A drive tray is plugged in, unplugged and pulled out by one hand lever on a 2.5 mm upright pin, the datum here, with the tray home. The bay's right wall starts 9.65 mm to the right; its mouth is 6.8 mm forward. Two openings in it, 3 mm high and centred 4.1 mm above and below the lever's mid height, run from 3.8 mm forward to 4.7 mm behind. The connector needs 40 N over 5 mm, both ways, from a hand giving 20 N. A latch hook holds the shut lever: its square face is 11.3 mm forward and ends 38.45 mm to the left. A web 22.9 mm to the left, 1.2 mm thick and ending 6.8 mm forward, stops the lever 0.3 mm past shut, so that the hook can snap over; another stop holds it at 65 degrees open. A torsion spring round the pin, 4.7 mm across and 5.6 mm long, pushes forward on the lever 7 mm to the left. The room is 10.6 mm high, a button begins 45 mm to the left, and 18.8 mm forward is the limit. Cooling air must pass through. A finger may push with 50 N on a jammed tray; V-0 applies.

The wall's openings give something to pull on, so the lever ends in two claws, 2.1 mm thick, that reach 2.75 mm into the wall. They bear about 10 mm from the pin; the finger sits about 40 mm out. Plugging in against 40 N thus asks about 10 N before friction, and closing draws the tray in by at least 6 mm. A heel with a projecting toe prises on the mouth as the lever opens, about 9 mm by 65 degrees; it works up to 13 mm from the pin, so unplugging asks about 13 N.

In a jam, 50 × 40 / 9.7 ≈ 206 N comes on the claws, about 100 N each. That calls for a stiff, strong plastic: PBT with 30% glass, V0, moulded with front and rear slides.

Two cheeks, joined by six upright fins 1.1 mm thick, leave louvres 7.7 mm high for the air. The first fin carries the pawl, which laps the hook by 1.3 mm. A pocket between the claws cradles the spring's coil.

The model, in FreeCAD:

```python
"""Lever. Two cheeks, each with an eye and a claw, joined by the louvres' fins and the heel."""

import math
import FreeCAD as App
import Part
from FreeCAD import Vector

DRAFT, PLAY, ROOT_R = 0.5, 0.2, 0.3
PIVOT = (28.6, 13.7)
FACE_Y = 20.5
CATCH_PIN = (-10.5, 15.5)
HOOK_Y = 9.5
HOOK_LAP = 1.3
LAND = 0.3
RAMP = 35
WALL = 1.2
STOP_X = 5.7
CLAW = [(9, 0.6), (12.4, 1.5), (12.4, 3), (7, 4.7)]
HEEL = [(4.6, 7.3), (8.7, 10.2), (8, 12.2)]  # root, toe and back: the toe swings out over the bay's mouth and prises on it
TIP = (-43.5, 16.1)
LEVER_H, LEVER_GAP = 10.3, 6.1  # over and between the claws
HUB_R = 3.6
OVERTRAVEL = 0.3
BACK_Y = FACE_Y - PIVOT[1] + OVERTRAVEL
FIN, FIN_X, FIN_PITCH, FIN_COUNT, LOUVRE_H, TIP_WALL = 1.1, -37.6, 7.6, 6, 7.7, (1.4, 1.8)  # louvres
FINS = [FIN_X + n * FIN_PITCH for n in range(FIN_COUNT)]
PAWL = (CATCH_PIN[0] - HOOK_LAP / 2 - PIVOT[0], CATCH_PIN[1] + HOOK_Y - 0.05 - PIVOT[1])  # its edge, on the first fin
PIN_D = 2.5
WIRE = 0.7
COIL_R = 2
LEG = 10.5
COIL_OUT = COIL_R + WIRE / 2
CRADLE = COIL_OUT + PLAY


def outline(corners, inset, z):
    """A closed wire through anticlockwise corners (x, y, radius), moved inwards by inset."""
    bends = []
    for n, (x, y, radius) in enumerate(corners):
        at = Vector(x, y, z)
        following = corners[(n + 1) % len(corners)]
        before = (at - Vector(corners[n - 1][0], corners[n - 1][1], z)).normalize()
        after = (Vector(following[0], following[1], z) - at).normalize()
        inner = after - before
        sine = before.cross(after).z
        at = at + inner * (inset / sine)
        if radius == 0:
            bends.append([at])
            continue
        r = radius - math.copysign(inset, sine)  # hollow corners grow
        half = before.getAngle(after) / 2
        middle = at + inner * (r * (1 / math.cos(half) - 1) / inner.Length)
        bends.append([at - before * (r * math.tan(half)), middle, at + after * (r * math.tan(half))])
    edges = []
    for n, bend in enumerate(bends):
        edges.append(Part.LineSegment(bends[n - 1][-1], bend[0]).toShape())
        if len(bend) == 3:
            edges.append(Part.Arc(*bend).toShape())
    return Part.Wire(edges)


def drafted(corners, height):
    """A solid that stands on XY and narrows upwards by the draft."""
    inset = height * math.tan(math.radians(DRAFT))
    return Part.makeLoft([outline(corners, 0, 0), outline(corners, inset, height)], True, True)


def slab(points, height):
    """A straight prism that reaches height to either side of XY."""
    points = [Vector(x, y, -height) for x, y in points]
    return Part.Face(Part.makePolygon(points + points[:1])).extrude(Vector(0, 0, 2 * height))


def duct(x0, x1, y0, y1, height):
    """The shape of a room with round corners; its core enters at y0 and ends at y1."""
    x, y, r = (x1 - x0) / 2, height / 2, 2 * ROOT_R
    room = drafted([(-x, -y, r), (x, -y, r), (x, y, r), (-x, y, r)], abs(y1 - y0))
    room.Placement = App.Placement(
        Vector((x0 + x1) / 2, y0, 0), App.Rotation(Vector(0, 0, 1), Vector(0, y1 - y0, 0))
    )
    return room


def lever_louvres():
    """The air's ways between the fins, and a coring in the heel. The first ends on the pawl, and the last over the spring."""
    louvres = duct(TIP[0] + TIP_WALL[0], FIN_X - FIN / 2, TIP[1], PAWL[1], LOUVRE_H)
    for x in FINS[:-1]:
        end = 0 if x < FINS[-2] else CRADLE
        louvres = louvres.fuse(duct(x + FIN / 2, x + FIN_PITCH - FIN / 2, TIP[1], end, LOUVRE_H))
    return louvres.fuse(duct(FINS[-1] + FIN / 2, HEEL[0][0] - WALL, TIP[1], CRADLE + WALL, LOUVRE_H))


def lever_pockets():
    """Hollows in the lever's back: for the spring, with a cradle for its coil, between the claws, and for the hook."""
    fin, rear, right = FIN_X - FIN / 2, -HUB_R - 1, CLAW[1][0] + 1
    foot = PAWL[1] - LAND - (fin - PAWL[0]) / math.tan(math.radians(RAMP))
    pawl = slab([(fin, foot), (fin, TIP[1]), (PAWL[0], TIP[1]), (PAWL[0], PAWL[1] - LAND)], LOUVRE_H)
    spring = slab(
        [(-LEG - 1, rear), (right, rear), (right, HEEL[0][1]), HEEL[0], (HEEL[0][0] - PLAY, 0), (CRADLE, 0), (CRADLE, CRADLE),
         (FINS[-2] + FIN / 2, CRADLE), (FINS[-2] + FIN / 2, COIL_OUT), (-LEG - 1, COIL_OUT)],
        LEVER_H,
    )
    spring = spring.common(duct(-2 * LEG, 2 * right, rear, TIP[1], LEVER_GAP))
    hook = duct(TIP[0] - 1, fin, HUB_R, TIP[1] - TIP_WALL[1], LOUVRE_H)
    return spring.fuse(hook).cut(pawl)


back = [(STOP_X + 1.5 * WALL - PIVOT[0], BACK_Y), (-2 * HUB_R, 1), (-HUB_R, -HUB_R), (HUB_R / 2, -HUB_R)]
radii = {}
for corners, radius in (([*back, CLAW[0], CLAW[3]], HUB_R),
                        ([TIP, HEEL[0], HEEL[2]], 1), ([*CLAW[1:3], HEEL[1]], 0.5)):
    for at in corners:
        radii[at] = radius
plan = [(*at, radii.get(at, 0)) for at in [TIP, (TIP[0], BACK_Y), *back, *CLAW, *HEEL]]

half = drafted(plan, LEVER_H / 2)
lever = half.fuse(half.mirror(Vector(0, 0, 0), Vector(0, 0, 1)))
lever = lever.cut(lever_louvres())
lever = lever.cut(lever_pockets())
lever = lever.cut(Part.makeCylinder((PIN_D + PLAY) / 2, 2 * LEVER_H, Vector(0, 0, -LEVER_H)))

result = lever.removeSplitter()
Part.show(result)
```
